Where a toy truck's axle module meets the frame, four pins stand out of the frame's side. Your part snaps over them and binds them together. Take the first pin as datum: two more lie 8 and 24 mm along a level row, and the fourth 16 mm straight below the first.

The pins are 5.15 mm across. Only the one 8 mm along is fully round. The other three grip on two narrow lands, and between these have 0.25 mm of room each way in a 5.1 mm hole: the first pin and the one 24 mm along have it along the row, the lower pin up and down. Measured from the middle of each pin's collar, the collar, 6 mm across at most, reaches 0.8 mm out, the barbs catch a shoulder at 7.1 mm, and the tip ends at 7.9 mm. The frame's face lies 0.1 mm behind the collar's middle.

Lifting the truck by one bumper puts about 0.35 N m on this joint, in the plane of the frame's side. The part must snap on and pull off by hand. Four are made a year.

Three pins in a row and one below the first make an L. The long leg runs 32 mm between end holes and the short one 16 mm. The lower pin matters most: over its 16 mm lever the moment is 350 / 16 = 22 N a pin.

The beam is 7.8 mm thick, with 5.1 mm holes counterbored 6.2 by 0.8 mm at both faces. One counterbore takes the collar, and the other gives the barbs their shoulder and hides the tips. The legs are 7.4 mm wide. Through a hole the section modulus is about 44 mm³, so even the whole moment in one leg gives 350 / 44 = 8 MPa.

PA12, printed lying flat, covers that. Three more holes follow the 8 mm pitch, and shallow pockets lie between the holes.

The model, in FreeCAD:

```python
"""Tie beam.

The origin is on the first pin's axis, at mid-thickness. X runs along the level row, and Y down to the fourth pin.
"""

import math
import FreeCAD as App
import Part
from FreeCAD import Vector

P = 8  # stud and hole pitch
GAP = 0.1  # every element stays this far inside its grid cell
HOLE_D = 5.1  # the system's pin hole is 4.9, but a sintered axle needs 0.3 of play in it
SINK_D = 6.2
SINK = 0.8
BEAM_W = 7.4
BEAM_T = 7.8


def pin_hole(length=BEAM_T, d=HOLE_D):
    """Technic pin hole along Z, counterbored at both ends."""
    bore = Part.makeCylinder(d / 2, length, Vector(0, 0, -length / 2))
    top = Part.makeCylinder(SINK_D / 2, SINK + GAP, Vector(0, 0, length / 2 - SINK))
    bottom = Part.makeCylinder(SINK_D / 2, SINK + GAP, Vector(0, 0, -length / 2 - GAP))
    return bore.multiFuse([top, bottom]).removeSplitter()


def pocket_outline(inset, z):
    """Outline of one waist recess at height z, with its sides moved inwards by inset."""
    y1, y2 = 1.3 + inset, 2.7 - inset
    slope = (1.3 - 0.5) / (2.7 - 1.3)
    shift = inset * math.hypot(1, slope)
    x1 = 0.5 + (y1 - 1.3) * slope - shift
    x2 = 0.5 + (y2 - 1.3) * slope - shift
    points = [Vector(-x1, y1, z), Vector(x1, y1, z), Vector(x2, y2, z), Vector(-x2, y2, z)]
    return Part.makePolygon(points + points[:1])


def waist_pocket():
    """The two small recesses that a beam has between one hole and the next."""
    depth = SINK + GAP
    top = BEAM_T / 2 + GAP
    inset = depth * math.tan(math.radians(3))
    recess = Part.makeLoft([pocket_outline(inset, top - depth), pocket_outline(0, top)], True, True)
    return Part.makeCompound([recess, recess.rotated(Vector(), Vector(0, 0, 1), 180)])


corners = [(4, 0), (0, 0), (0, 2)]
nx, ny = corners[0][0], corners[-1][1]

# L-shaped outline with round ends and a round outer corner
r = BEAM_W / 2
c = r * math.sqrt(0.5)
x_end, y_end = nx * P, ny * P
z = -BEAM_T / 2
outline = Part.Wire([
    edge.toShape()
    for edge in (
        Part.LineSegment(Vector(0, -r, z), Vector(x_end, -r, z)),
        Part.Arc(Vector(x_end, -r, z), Vector(x_end + r, 0, z), Vector(x_end, r, z)),
        Part.LineSegment(Vector(x_end, r, z), Vector(r, r, z)),
        Part.LineSegment(Vector(r, r, z), Vector(r, y_end, z)),
        Part.Arc(Vector(r, y_end, z), Vector(0, y_end + r, z), Vector(-r, y_end, z)),
        Part.LineSegment(Vector(-r, y_end, z), Vector(-r, 0, z)),
        Part.Arc(Vector(-r, 0, z), Vector(-c, -c, z), Vector(0, -r, z)),
    )
])
part = Part.Face(outline).extrude(Vector(0, 0, BEAM_T))

holes = [(x, 0) for x in range(nx + 1)] + [(0, y) for y in range(1, ny + 1)]
webs = [((k + 0.5) * P, 0, 0) for k in range(nx)] + [(0, (k + 0.5) * P, 90) for k in range(ny)]

cutters = []
for x, y, angle in webs:
    for flip in (0, 180):
        pocket = waist_pocket().rotated(Vector(), Vector(1, 0, 0), flip)
        pocket = pocket.rotated(Vector(), Vector(0, 0, 1), angle)
        cutters.append(pocket.translated(Vector(x, y, 0)))
for x, y in holes:
    cutters.append(pin_hole().translated(Vector(x * P, y * P, 0)))

result = part.cut(cutters)
Part.show(result)
```
